Eight rope wheels hide inside the tubular girders of a hoist that works above people. Each turns a 3.2 mm wire rope through about 99 degrees, at up to 117 mm/s and with at most 1.9 kN in the rope, which may run in 2.7 degrees askew. The wheel turns on two ball bearings, 17 x 26 x 5 mm, side by side and centred on the rope's plane; their inner rings stand still. From the axle it is 36.5 mm to the girder's closed wall. Along the axle, walls stand 8 mm from the rope's plane on one side and 34 mm on the other. The rope must not be able to jump off. Yearly need: 128.

Rope life wants a large wheel and the girder allows a radius of 36.5 mm. The rope runs at 64 mm, twenty times its diameter, and the rim is 70 mm. That leaves 1.5 mm to the wall, less than the rope's thickness, so the wall itself keeps it in there. But the wall is flat, and the gap stays under 3.2 mm for only 17 degrees either side of the nearest point. Where the rope meets the wheel upright, 90 degrees away, a slack rope can still jump off. No shape of the wheel cures that, so the girder's designer is asked for a keeper there at each wheel: a 6 mm steel pin, level with the axle and 39.5 mm from it, reaching 16 mm in from the near wall. It too leaves 1.5 mm to the rim, and the wheel still slides in past it. The pin is welded into the wall and ground flush before other parts are welded to the girder. Without these pins the rope can jump off, and the hoist must not be built.

The groove has a 1.75 mm bottom radius for the 1.6 mm rope radius, and flanks opened to 45 degrees, far more than the 2.7 degrees of skew. Its lips are rounded. The usual bottom radius is 0.53 to 0.55 of the rope's diameter, which gives 1.70 to 1.76 mm. A radius of 2 mm is 0.63 of it, too wide: the rope flattens and wears out sooner.

The outer rings turn under the load, so they are pressed into a 25.99 mm seat, between a shoulder and a snap ring. The shoulder is only 1.5 mm thick, because the near wall is 8 mm away; the snap ring's groove goes on the roomy side.

C45 bar is turned, with groove and seat in one chucking so that they run true.

The model, in CadQuery:

```python
"""Sheave."""

import math
import cadquery as cq

ROPE_D = 3.2
SHEAVE_PITCH, SHEAVE_D, SHEAVE_FACES, SHEAVE_LIP = 64, 70, (-6.5, 8), 23.5
SHEAVE_GROOVE, SHEAVE_FLARE, SHEAVE_EDGE = 3.5, 45, 1  # DIN 15061: a round bottom, flared flanks and rounded lips
BEARING_W = 5
BEARING_SEAT = 25.99
CLIP_GROOVE, CLIP_W = 27.2, 1.3  # snap ring for bores, 26 x 1.2


def rounded(points):
    """A sketch through corners (u, v) or (u, v, radius)."""
    corners = [p[:2] for p in points]
    sketch = cq.Sketch().polygon(corners + corners[:1])
    for u, v, *radius in points:
        if radius:
            sketch = sketch.reset().vertices(cq.selectors.NearestToPointSelector((u, v, 0))).fillet(radius[0])
    return sketch.reset()


def turned(*points):
    """A half section (radius, z), revolved about Z."""
    return cq.Workplane("XZ").placeSketch(rounded(points)).revolve(360, (0, 0, 0), (0, 1, 0))


FLANK = math.radians(SHEAVE_FLARE / 2)
GROOVE_APEX = (SHEAVE_PITCH - ROPE_D + SHEAVE_GROOVE - SHEAVE_GROOVE / math.sin(FLANK)) / 2  # where the flanks would meet
GROOVE_LIP = (SHEAVE_D / 2 - GROOVE_APEX) * math.tan(FLANK)

(low, high), rim, seat = SHEAVE_FACES, SHEAVE_D / 2, BEARING_SEAT / 2
groove = [(rim, -GROOVE_LIP, SHEAVE_EDGE), (GROOVE_APEX, 0, SHEAVE_GROOVE / 2), (rim, GROOVE_LIP, SHEAVE_EDGE)]

result = turned((SHEAVE_LIP / 2, low), (rim - 0.5, low), (rim, low + 0.5), *groove, (rim, high - 0.5), (rim - 0.5, high), (seat + 0.3, high), (seat, high - 0.3),
                (seat, BEARING_W + CLIP_W), (CLIP_GROOVE / 2, BEARING_W + CLIP_W), (CLIP_GROOVE / 2, BEARING_W), (seat, BEARING_W), (seat, -BEARING_W),
                (SHEAVE_LIP / 2, -BEARING_W))
```
